Each track module of an underwater crawler swings slowly, 25° each way, on a hollow journal that passes through the hull wall. This bearing carries the journal at the wall's outer face.

- Seat in the hull: 48 mm bore, 7 mm deep from the outer face; behind it the bore is 44 mm.
- Journal: 43.94 mm in diameter from 6 mm inside the outer face outward, anodised aluminium.
- The journal's flange, 64 mm across, faces the hull with its near side 1.75 mm from the wall. Water pressure pushes it inward with 380 N, and it must not rub on the hull. Four 4 mm holes and two of 5 mm, on a 52 mm circle, open in the flange's near side.
- Radial load: up to 600 N, when two of the four axles carry the machine.
- Runs in water and grit, without lubrication.
- 100 a year.

Two faces need a bearing here: the round journal and the flange that the water presses inward. One flanged bush serves both. Acetal runs dry or wet against anodised aluminium and doesn't corrode, and it turns quickly from rod.

The body is 48.1 mm, a 0.1 mm press in its seat. The bore is 44.19 mm, which gives 0.25 mm of play before pressing closes part of it. The body stops 0.2 mm short of the seat's floor, so the flange always lands on the wall first.

That flange is 58 mm across and 1.5 mm thick, which leaves 0.25 mm of end play. Less its 0.4 mm chamfers and the six holes that face it, the water's 380 N spreads over about 890 mm², or 0.43 MPa. The chamfer at the bore's outer end leaves 7.1 mm of bearing length, so the radial load gives 600 / (44.2 × 7.1) = 1.9 MPa. Both are light for acetal.

The model, in CadQuery:

```python
"""Outer bush. z runs outward along the journal from the hull's middle; the wall's outer face is at z = 104."""

import cadquery as cq

LEAD = 0.4
SLIP = 0.06
SOFT_PRESS, SOFT_PLAY = 0.1, 0.25  # acetal: its press, and the play of a bush before pressing closes it
HULL_W = 208
HULL_Y = HULL_W / 2
SWING_BORE = 44
BUSH_SEAT, BUSH_L, BUSH_FLANGE, BUSH_FLANGE_D = 48, 7, 1.5, 58

flange = (
    cq.Workplane("XY", origin=(0, 0, HULL_Y))
    .circle(BUSH_FLANGE_D / 2)
    .extrude(BUSH_FLANGE)
    .edges("%CIRCLE")
    .chamfer(LEAD)
)

bush = (
    cq.Workplane("XY", origin=(0, 0, HULL_Y))
    .circle((BUSH_SEAT + SOFT_PRESS) / 2)
    .extrude(-(BUSH_L - 0.2))
    .faces("<Z")
    .edges()
    .chamfer(LEAD)
    .union(flange)
    .faces(">Z")
    .workplane(origin=(0, 0, 0))
    .hole(SWING_BORE - SLIP + SOFT_PLAY)
    .edges("%CIRCLE")
    .edges(cq.selectors.RadiusNthSelector(0))  # both ends of the bore
    .chamfer(LEAD)
)

result = bush
```
